- In a robot's wrist, two parallel shafts 100 mm apart must turn alike and in the same direction. Each carries one of these gears; an idler on a pin 56 mm from both shafts joins them.
- The idler will be cut to suit. It runs on ball bearings 32 mm outside.
- Shaft seat: 15.03 mm, 18 mm long, with a key of 5 x 5 x 14 mm sunk 3 mm.
- Room: a pocket 100 mm across round each shaft.
- Torque 28 N m at peak, reversing; up to 4,500 rpm; in oil.
- The shop can harden gears, but can't grind their teeth. A reducer of 121:1 follows.
- 200 a year.

The two pitch diameters must add up to 112 mm. At module 2 I give this gear 30 teeth, or 60 mm, and the idler 26. The idler's root is then 47 mm, which leaves 7.5 mm of steel over its bearings. Over the tips this gear measures 64 mm, well inside its pocket.

28 N m at 30 mm radius is 0.93 kN on a tooth. Spread over the seat's full 18 mm of width, that is 26 N/mm² on width times module, light for case-hardened 16MnCr5. Hardening is there for wear.

The flanks stay as hobbed. Teeth are cut 0.12 mm thin to allow for distortion, and the reducer divides the play by 121.

The bore is 15 mm, a light press on the seat, with a keyway 5 wide and 2.3 deep. The body is a plain disc without a hub, so blanks can be turned from bar.

The model, in build123d:

```python
"""Cross gear."""

import functools
import math
from typing import NamedTuple
from build123d import *

class Seat(NamedTuple):
    """A round milled recess or face, cut from the side `way`, from `top` down to `floor`."""
    name: str
    way: str
    floor: float
    top: float
    d: float
    at: tuple = (0, 0)
    island: float = 0  # a spigot that stays standing
    fit: bool = False  # the wall is finished to H7 (a spigot to h7), and has a lead-in at `top`


class Flat(NamedTuple):
    """A milled face or pocket with round corners."""
    name: str
    way: str
    floor: float
    top: float
    size: tuple
    at: tuple = (0, 0)
    r: float = 11
    turn: float = 0


class Key(NamedTuple):
    """A parallel key to DIN 6885 A, and the depth of its ways."""
    wide: float
    high: float
    long: float
    in_shaft: float
    in_hub: float


class Gear(NamedTuple):
    module: float
    teeth: int
    wide: float
    bore: float = 0

    @property
    def pitch(self):
        return self.module * self.teeth

    @property
    def tip(self):
        return self.module * (self.teeth + 2)


def circle(d, angles, at=(0, 0)):
    """Spots on a circle."""
    return [(at[0] + d / 2 * math.cos(math.radians(a)), at[1] + d / 2 * math.sin(math.radians(a))) for a in angles]


def grid(u, v, at=(0, 0)):
    return [(at[0] + a * u, at[1] + b * v) for a, b in ((1, 1), (-1, 1), (-1, -1), (1, -1))]


def oblong(u0, u1, v0, v1, r=0):
    return [(u0, v0, r), (u1, v0, r), (u1, v1, r), (u0, v1, r)]


PITCH = {3: 0.5, 4: 0.7, 5: 0.8, 6: 1, 8: 1.25, 10: 1.5, 12: 1.75, 16: 2}
POINT = 118  # of a twist drill
LEAD, SEAT_LEAD = 0.5, 0.8  # lead-in chamfers on turned pieces and milled seats
BACKLASH = 0.12
KEY_5 = Key(5, 5, 14, 3, 2.3)
CROSS_GEAR = Gear(2, 30, 18, 15)
AXES = {"X": ((1, 0, 0), (0, 1, 0), (0, 0, 1)), "Y": ((0, 1, 0), (1, 0, 0), (0, 0, 1)), "Z": ((0, 0, 1), (1, 0, 0), (0, 1, 0))}
CUT = Mode.SUBTRACT


def sign(way):
    return -1 if way[0] == "-" else 1


def point(way, level, spot=(0, 0)):
    """The point at `level` along an axis. Spots are (y, z) on X, (x, z) on Y and (x, y) on Z."""
    n, u, v = map(Vector, AXES[way[-1]])
    return n * level + u * spot[0] + v * spot[1]


def cornered(points):
    """A closed outline as (start, middle of the arc or None, end). A corner's third number is its radius, or its chamfer if negative."""
    turns = []
    for k, (u, v, *size) in enumerate(points):
        here, size = Vector(u, v), size[0] if size else 0
        back, on = ((Vector(*points[i % len(points)][:2]) - here).normalized() for i in (k - 1, k + 1))
        half = math.radians(back.get_angle(on)) / 2
        run = size / math.tan(half) if size > 0 else -size
        middle = here + (back + on).normalized() * (size / math.sin(half) - size) if size > 0 else None
        turns.append((here + back * run, middle, here + on * run))
    return joined(turns)


def joined(turns):
    path = [step for turn, after in zip(turns, turns[1:] + turns[:1]) for step in (turn, (turn[2], None, after[0]))]
    return [step for step in path if (step[0] - step[2]).length > 1e-6]


def wire(path, to):
    return Wire([Edge.make_line(to(a), to(b)) if m is None else Edge.make_three_point_arc(to(a), to(m), to(b)) for a, m, b in path])


def sketch(path, way="Z", level=0.0):
    return Face(wire(path, lambda p: point(way, level, (p.X, p.Y))))


def spun(points, way="Z", at=(0, 0)):
    """The solid of a (radius, level) profile."""
    face = Face(wire(cornered(points), lambda p: point(way, p.Y, (at[0] - p.X * 0.6, at[1] - p.X * 0.8))))
    return Solid.revolve(face, 360, Axis(point(way, 0, at), AXES[way[-1]][0]))


def spin(points, way="Z", at=(0, 0), mode=Mode.ADD):
    add(spun(points, way, at), mode=mode, clean=False)


def slab(path, way, start, end, mode=Mode.ADD):
    extrude(sketch(path, way, start), abs(end - start), point(way, math.copysign(1, end - start)), mode=mode, clean=False)


def pitch_of(holes):
    return holes.pitch or PITCH[holes.d]


def drilled(holes):
    """Diameter and full depth of the drill that goes first."""
    if holes.kind == "tap":
        return round(round((holes.d - pitch_of(holes)) * 20) / 20, 2), holes.depth + 2 * pitch_of(holes)
    return (holes.d - 0.3, holes.depth + 0.5) if holes.kind == "ream" else (holes.d, holes.depth)


def flat_outline(cut, by=0.0):
    """The outline of a Flat, moved inward."""
    w, h = (size / 2 - by for size in cut.size)
    return cornered([(*circle(2 * math.hypot(w, h), [math.degrees(math.atan2(v, u)) + cut.turn], cut.at)[0], max(cut.r - by, 0)) for u, v in grid(w, h)])


def cutter(cut):
    """What one machined feature takes away."""
    s = sign(cut.way)
    if isinstance(cut, Flat):
        return [Solid.extrude(sketch(flat_outline(cut), cut.way, cut.floor), point(cut.way, cut.top - cut.floor))]
    if isinstance(cut, Seat):
        r, inner, below = cut.d / 2, cut.island / 2, cut.top - s * SEAT_LEAD
        wall = [(r, below), (r + SEAT_LEAD, cut.top)] if cut.fit and not inner else [(r, cut.top)]
        spigot = [(inner - SEAT_LEAD, cut.top), (inner, below)] if cut.fit and inner else [(inner, cut.top)]
        return [spun([(inner, cut.floor), (r, cut.floor), *wall, *spigot], cut.way, cut.at)]
    d, deep = drilled(cut)
    tip = 0 if cut.kind == "flat" else d / 2 / math.tan(math.radians(POINT / 2))
    profile = [(0, 0), (cut.d / 2, 0), (cut.d / 2, cut.depth), *([(d / 2, cut.depth), (d / 2, deep)] if d < cut.d else []), (0, deep + tip)]
    return [spun([(r, cut.top - s * z) for r, z in profile], cut.way, spot) for spot in cut.spots]


def machine(cuts):
    for cut in cuts:
        add(cutter(cut), mode=CUT, clean=False)


def keyway(key, bore, start, end):
    slab(cornered(oblong(0, bore / 2 + key.in_hub, -key.wide / 2, key.wide / 2)), "Z", start, end, CUT)


def tooth_half(gear, radius):
    """Half the angle that a hobbed 20 degree involute tooth fills at this radius."""
    m, r, press = gear.module, gear.pitch / 2, math.radians(20)
    root, base, half = r - 1.25 * m, r * math.cos(press), (math.pi * m / 2 - BACKLASH) / gear.pitch
    corner = math.pi * m / 4 - BACKLASH / 2 + 1.25 * m * math.tan(press)
    roll = math.acos(min(base / radius, 1))
    involute = half + math.tan(press) - press - math.tan(roll) + roll
    run = math.sqrt(max(radius**2 - root**2, 0))
    trochoid = (corner + run) / r - math.atan2(run, root)
    return min(involute, trochoid) if radius >= math.hypot(root, 1.25 * m / math.tan(press)) else trochoid


def teeth(gear):
    """The outline of hobbed teeth, the first on +x; each flank is three arcs."""
    m, flank = gear.module, functools.partial(tooth_half, gear)
    root = gear.pitch / 2 - 1.25 * m
    radii = [root + 2.25 * m * share for share in (0, 0.03, 0.1, 0.2, 0.36, 0.68, 1)]
    edges = []
    for k in range(gear.teeth):
        at = lambda radius, angle: Vector(radius * math.cos(angle + math.tau * k / gear.teeth), radius * math.sin(angle + math.tau * k / gear.teeth))
        up, down = [at(q, -flank(q)) for q in radii], [at(q, flank(q)) for q in radii[::-1]]
        spots = [*up, at(radii[-1], 0), *down, at(root, math.pi / gear.teeth), at(root, math.tau / gear.teeth - flank(root))]
        edges += [Edge.make_three_point_arc(*spots[i:i + 3]) for i in range(0, len(spots) - 1, 2)]
    return Face(Wire(edges))


def hobbed(gear, start):
    """Cuts teeth in the blank, from `start` on."""
    gaps = Face(Wire.make_circle(gear.tip / 2 + 1), [teeth(gear).outer_wire()])
    extrude(gaps.moved(Pos(0, 0, start)), gear.wide, (0, 0, 1), mode=CUT)


def groove(d, start, end):
    spin([(d / 2, start), (d / 2 + 8, start), (d / 2 + 8, end), (d / 2, end)], mode=CUT)


def wheel_blank(gear):
    return [(gear.bore / 2, 0, -LEAD), (gear.tip / 2, 0), (gear.tip / 2, gear.wide), (gear.bore / 2, gear.wide, -LEAD)]


profile = wheel_blank(CROSS_GEAR)
gears = [(CROSS_GEAR, 0)]
key = KEY_5
cuts = ()
grooves = ()

with BuildPart() as wheel:
    spin(profile)
    for gear, start in gears:
        hobbed(gear, start)
    if key:
        keyway(key, gears[0][0].bore, -1, profile[-1][1] + 1)
    for sizes in grooves:
        groove(*sizes)
    machine(cuts)

result = wheel.part
```
